- Links the shoulder joint and elbow joint of a robot arm, whose parallel axes are 557 mm apart. Distances count from the shoulder axis.
- Shoulder end: a Ø150 collar under a Ø153 elastic band, with its mouth at 107. Bore Ø141 H7 for 10.4, then Ø140 to 16 deep, where it must seal. 32 countersunk M4×12 screws point inward 6 from the mouth; a 3.05 wide key slot, open at the mouth and 4.5 long, lies midway between two.
- Elbow end: a Ø119 socket with its mouth at 478. Bore Ø108 H7 for 10.4, then Ø107 to 16 deep, also sealed. 24 countersunk M3×10 screws 6.75 from the mouth, their heads sunk in a Ø116.6 seat under a thin ring; a like slot, 2.8 deep, in line with the first. This end need not part in the field.
- Bending: 250 N m at the shoulder end, 155 N m at the elbow end; 1.65 times that at peaks.
- A 7 mm cable bundle runs inside. Splashes, 0 to 50 °C.
- 500 a year; low mass matters.

Two different end diameters and a need for low mass call for a tapered hollow tube. I sand cast it in A356 on a core, which keeps tooling cheap for a piece 401 mm long, and turn both ends.

The wall is 4.5 mm along the middle. At the waist, Ø113.6, about 180 N m on 40,500 mm³ gives 4 MPa, or 7 MPa at peaks.

The ends are much thicker, with bores of Ø112 and Ø86. That lets the M4 and M3 threads end blind in the metal, so no water passes them.

The shoulder spigot is a sliding f6 fit. The elbow spigot is 0.05 mm under its bore, which leaves a film for retaining compound. Each spigot ends in a nose 1 mm smaller in diameter that carries the O-ring, so the ring passes the screw holes untouched. A 3 mm pin hole at each end sets the angle.

The model, in CadQuery:

```python
"""Upper arm."""

import math
import cadquery as cq

UPPER_ARM_LENGTH = 557
BAND_THICKNESS = 1.5
RING_THICKNESS, RING_LAND = 1.2, 4
LEAD_IN = 0.5
SLIDE_FIT = 0.043  # ISO 286 H7/f6: the least clearance of a deep pilot, up to 180 mm across
BOND = 0.025  # glue line
PIN = 3
PIN_SEAT = 5
PIN_DROP = 2.5
TUBE_PIN_SEAT = 4.5
SEAL_NOSE = 4.6
SEAL_STEP = 0.5
SEAL_PLAY = 0.03
O_RING_GROOVE = 2
O_RING_DEPTH = 1.2
O_RING_INSET = 2.2
PITCH = {3: 0.5, 4: 0.7}
TAP_DRILL = {3: 2.5, 4: 3.3}
SINK = 0.05
DRILL_POINT = 118

SHOULDER_RADIUS, SHOULDER_PORT, SHOULDER_BAND = 76.5, 96.5, 10.5
SHOULDER_SPIGOT, SHOULDER_BORE = 70.5, 56
SHOULDER_SCREWS = (4, 12, 32)  # size, length, count
ELBOW_RADIUS, ELBOW_PORT = 59.5, 69.5
SOCKET_SPIGOT, SOCKET_BORE = 54, 43
SOCKET_SCREWS, SOCKET_RING = (3, 10, 24), 5.5  # the screws lie under the ring
SPIGOT_LENGTH = 15
TUBE_WALL = 4.5
UPPER_ARM_START = SHOULDER_PORT + SHOULDER_BAND
UPPER_ARM_END = UPPER_ARM_LENGTH - ELBOW_PORT - (SOCKET_RING + RING_LAND)
UPPER_ARM_ROWS = ((UPPER_ARM_START, SHOULDER_RADIUS), (200, 68.5), (295, 60), (385, 56.8), (UPPER_ARM_END, ELBOW_RADIUS))


def point_length(d):
    return d / 2 / math.tan(math.radians(DRILL_POINT / 2))


def drill_depth(size, thread):
    return thread + 3 * PITCH[size]


def radial_cutter(profile, radius, z):
    """A cutter that enters a cylinder along x, from its half section (outward, r)."""
    return (
        cq.Workplane("XZ", origin=(radius, 0, z))
        .polyline(profile)
        .close()
        .revolve(360, (0, 0, 0), (1, 0, 0))
        .val()
    )


def blind_hole(d, depth):
    return [(1, 0), (1, d / 2), (-depth, d / 2), (-depth - point_length(d), 0)]


def tapped_hole(size, thread):
    core, depth = TAP_DRILL[size], drill_depth(size, thread)
    return [
        (1, 0),
        (1, size / 2),
        (-thread, size / 2),
        (-thread, core / 2),
        (-depth, core / 2),
        (-depth - point_length(core), 0),
    ]


def between(rows, z):
    """The radius at z, on the smooth curve through the given rows."""
    return sum(r * math.prod((z - b[0]) / (a - b[0]) for b in rows if b[0] != a) for a, r in rows)


def spigot_steps(spigot, seat, shoulder, way):
    """From a spigot's end to its shoulder, with the O-ring groove; way is -1 for one that points down."""
    bore = spigot - SEAL_STEP
    nose, land = bore - SEAL_PLAY, SPIGOT_LENGTH - SEAL_NOSE
    groove, o_ring = bore - O_RING_DEPTH, SPIGOT_LENGTH - O_RING_INSET
    steps = [
        (nose - LEAD_IN, SPIGOT_LENGTH),
        (nose, SPIGOT_LENGTH - LEAD_IN),
        (nose, o_ring + O_RING_GROOVE / 2),
        (groove, o_ring + O_RING_GROOVE / 2),
        (groove, o_ring - O_RING_GROOVE / 2),
        (nose, o_ring - O_RING_GROOVE / 2),
        (nose, land + SEAL_STEP / 2),
        (seat, land - SEAL_STEP / 2),
        (seat, 0),
    ]
    return [(r, shoulder + way * out) for r, out in steps]


def collar_thread(screws, collar, spigot):
    size, length, _ = screws
    return round(length - (collar - SINK - spigot) + 1.5 * PITCH[size] + 0.3, 1)


def spigot_cutters(spigot, collar, screws, screw_drop, pin_seat, shoulder, way):
    """Threads for a collar's screws, and the clocking pin's hole. All are blind: none passes the O-ring by."""
    size, _, count = screws
    pin = radial_cutter(blind_hole(PIN, pin_seat + 1), spigot, shoulder + way * PIN_DROP)
    hole = radial_cutter(tapped_hole(size, collar_thread(screws, collar, spigot)), spigot, shoulder + way * screw_drop)
    angles = [(k + 0.5) * 360 / count for k in range(count)]
    return [pin, *(hole.rotate(cq.Vector(0, 0, 0), cq.Vector(0, 0, 1), a) for a in angles)]


def waisted(rows, low, high, z0, z1, inset=0.0):
    """A turned body: its curved side from z0 to z1, with straight steps (r, z) below and above, closed on the axis."""
    side = [(between(rows, z) - inset, z) for z in (z0 + (z1 - z0) * k / 8 for k in range(9))]
    return (
        cq.Workplane("XZ")
        .moveTo(*side[0])
        .spline(side[1:], includeCurrent=True)
        .polyline([*high, (0, high[-1][1]), (0, low[0][1]), *low], includeCurrent=True)
        .close()
        .revolve(360, (0, 0, 0), (0, 1, 0))
    )


def tube_room(past=10):
    low = [(SHOULDER_BORE, UPPER_ARM_START - SPIGOT_LENGTH - past), (SHOULDER_BORE, UPPER_ARM_START + 2)]
    high = [(SOCKET_BORE, UPPER_ARM_END - 2), (SOCKET_BORE, UPPER_ARM_END + SPIGOT_LENGTH + past)]
    return waisted(UPPER_ARM_ROWS, low, high, UPPER_ARM_START + 20, UPPER_ARM_END - 20, TUBE_WALL)


def make_tube():
    low = spigot_steps(SHOULDER_SPIGOT, SHOULDER_SPIGOT - SLIDE_FIT / 2, UPPER_ARM_START, -1)
    high = spigot_steps(SOCKET_SPIGOT, SOCKET_SPIGOT - BOND, UPPER_ARM_END, 1)[::-1]
    cutters = [
        *spigot_cutters(SHOULDER_SPIGOT, SHOULDER_RADIUS - BAND_THICKNESS, SHOULDER_SCREWS,
                        1.5 * SHOULDER_SCREWS[0], PIN_SEAT, UPPER_ARM_START, -1),
        *spigot_cutters(SOCKET_SPIGOT, ELBOW_RADIUS - RING_THICKNESS, SOCKET_SCREWS,
                        RING_LAND + SOCKET_RING / 2, TUBE_PIN_SEAT, UPPER_ARM_END, 1),
    ]
    return (
        waisted(UPPER_ARM_ROWS, low, high, UPPER_ARM_START, UPPER_ARM_END)
        .cut(tube_room())
        .cut(cq.Workplane(obj=cq.Compound.makeCompound(cutters)))
    )


result = make_tube()
```
